- Packing between a cabinet's rear post and the folded rear edge of its side panel, one on the left and one on the right: 240 a year.
- The welded frame varies, so the gap is 3 mm nominally and anywhere from 0 to 6 mm. The fitter chooses the packing at assembly.
- The panel's edge is 1 mm sheet, held to the post by four M5 screws at 220, 720, 970 and 1470 mm above the floor.
- Across the post, the screw line is 10 mm from the side panel's inner face. The rear panel's edge is 13.5 mm from the line on the other side.
- The gap must be closed between the screws too, as it is seen from behind.
- Indoor air, wiped with alcohol. The only load is the clamping of the screws.

With screws up to 500 mm apart, washers alone would leave a visible slit, and the 1 mm edge could be pushed in between them. So the packing is one strip, 1290 mm long, which runs 20 mm past the end screws.

It is sawn from 15 x 3 mm flat bar in 6063 aluminium and drilled in a jig. Aluminium needs no paint here, and a coat would add to a thickness that has to be right. Other gaps take bar of another thickness with the same drilling.

The 15 mm width stays 2.5 mm clear of the side panel and 6 mm clear of the rear panel, so it pushes neither of them out of place.

The four holes are 6.5 mm for M5 screws. The screws are threaded into the post, and the 0.75 mm all round takes up any difference between its threads and the strip's drilling. They lie 125 and 625 mm either side of the middle, so one strip fits left or right, either way up.

CAD program (OpenSCAD, mm):

```openscad
// Panel shim. Fills the gap between a rear post and the side panel's return.

$fn = 96;

ROOMY_5 = 6.5;
SHIM_T = 3;
PANEL_SHIM = [15, 1290];
POST_HOLES = [220, 470, 720, 970, 1220, 1470];
SIDE_HOLES = [POST_HOLES[0], POST_HOLES[2], POST_HOLES[3], POST_HOLES[5]];
eps = 0.01;

function middle(ends) = (ends[0] + ends[1]) / 2;

SHIM_Z = middle([SIDE_HOLES[0], SIDE_HOLES[3]]);

// Holes along the screws at these heights, in a piece whose middle is at home.
module holes(home, places, d) {
    for (z = places)
        translate([0, z - home, -eps])
            cylinder(d = d, h = SHIM_T + 2 * eps);
}

difference() {
    translate([-PANEL_SHIM[0] / 2, -PANEL_SHIM[1] / 2, 0])
        cube([PANEL_SHIM[0], PANEL_SHIM[1], SHIM_T]);
    holes(SHIM_Z, SIDE_HOLES, ROOMY_5);
}
```
